In the arm that carries a floor robot's side brush, a flat gear train takes the drive from a small gearmotor to the brush. This is its first gear. It sits on a 4 mm shaft with a flat 1.5 mm from the centre; taking the arm's floor as zero, the shaft comes down from above and ends at 0.5 mm, and the ceiling is at 7 mm. Round the shaft the ceiling has a hole 7.1 mm across, and beside it two flush screw heads, which begin 5.1 mm from the shaft's axis. It meshes with an acetal gear of module 0.8, 22 teeth and 20 degrees pressure angle, 17.6 mm away, whose teeth stand from 0.7 to 6.3 mm. The torque is 0.2 N·m at 150 rpm, and 0.45 N·m when the brush jams. Nothing else holds the gear up or down. Yearly need: 3,000.

The centre distance of 17.6 mm and the mate's 22 teeth fix this gear at 22 teeth too, a ratio of one.

The shaft's flat decides the material. At 0.45 N·m, the pressure on half of the flat averages about 60 MPa and reaches twice that at its edge, which would crush acetal. Sintered steel takes it, and comes from the press with teeth and D bore finished. The teeth are lightly loaded: 0.45 / 0.0088 = 51 N. A steel gear against an acetal one also runs without grease.

The bore is 4.04 mm with its flat at 1.53, a slip fit held by retaining compound, so nothing is pressed through the gearmotor's bearings. The teeth are 5.6 mm wide and match the mate. A hub 9.2 mm across stands out at both faces to a length of 6.6 mm. In the 7 mm space it leaves 0.4 mm of play in all. Should the bond fail, the floor keeps the gear from dropping and the ceiling keeps it from rising, its rim at least 0.4 mm clear of both. The ceiling's hole sets the hub's width: a hub 7.2 mm across would overlap the edge of the 7.1 mm hole by only 0.05 mm a side, less than the tolerances, and could slip in until the rim rubs on the ceiling. At 9.2 mm it overlaps the edge by 1 mm and stays 0.5 mm clear of the screw heads.

The model, in CadQuery:

```python
"""Keyed gear. The arm's floor, from which the brief counts heights, is at z = 42 here; +z is up."""

from math import acos, cos, degrees, radians, sin, sqrt, tan
import cadquery as cq

ARM_Z = (40, 51)
GEAR_M, GEAR_Z, GEAR_AT = 0.8, 22, (42.7, 48.3)
GEAR_HUB = (9.2, ARM_Z[0] + 2.15, ARM_Z[1] - 2.25)  # across, from, to; wider than an idler's, as the ceiling has a hole here
SMALL_BORE = (4.04, 1.53)  # across, centre to flat


def polar(r, angle):
    return r * cos(radians(angle)), r * sin(radians(angle))


def d_bore(d, flat, start, end):
    """A circle with a flat on its +u side, so far from the centre."""
    v = sqrt((d / 2) ** 2 - flat**2)
    return (
        cq.Workplane("XY", origin=(0, 0, start))
        .moveTo(flat, v)
        .threePointArc((-d / 2, 0), (flat, -v))
        .close()
        .extrude(end - start)
    )


def spur(module, teeth, start, end, backlash=0.14):
    """A 20 degree involute gear with a tooth on +u."""
    pitch = module * teeth / 2
    base, root, tip = pitch * cos(radians(20)), pitch - 1.25 * module, pitch + module

    def involute(r):
        return degrees(tan(acos(base / r)) - acos(base / r))

    def half(r):
        return 90 / teeth - degrees(backlash / 4 / pitch) + involute(pitch) - involute(max(r, base))

    outline = cq.Workplane("XY", origin=(0, 0, start)).moveTo(*polar(root, -half(base)))
    for k in range(teeth):
        a = 360 * k / teeth
        if k:
            outline = outline.lineTo(*polar(root, a - half(base)))
        outline = (
            outline.lineTo(*polar(base, a - half(base)))
            .threePointArc(polar(pitch, a - half(pitch)), polar(tip, a - half(tip)))
            .lineTo(*polar(tip, a + half(tip)))
            .threePointArc(polar(pitch, a + half(pitch)), polar(base, a + half(base)))
            .lineTo(*polar(root, a + half(base)))
        )
    return outline.close().extrude(end - start)


hub = (
    cq.Workplane("XY", origin=(0, 0, GEAR_HUB[1]))
    .circle(GEAR_HUB[0] / 2)
    .extrude(GEAR_HUB[2] - GEAR_HUB[1])
)

result = spur(GEAR_M, GEAR_Z, *GEAR_AT).union(hub).cut(d_bore(*SMALL_BORE, *ARM_Z))
```
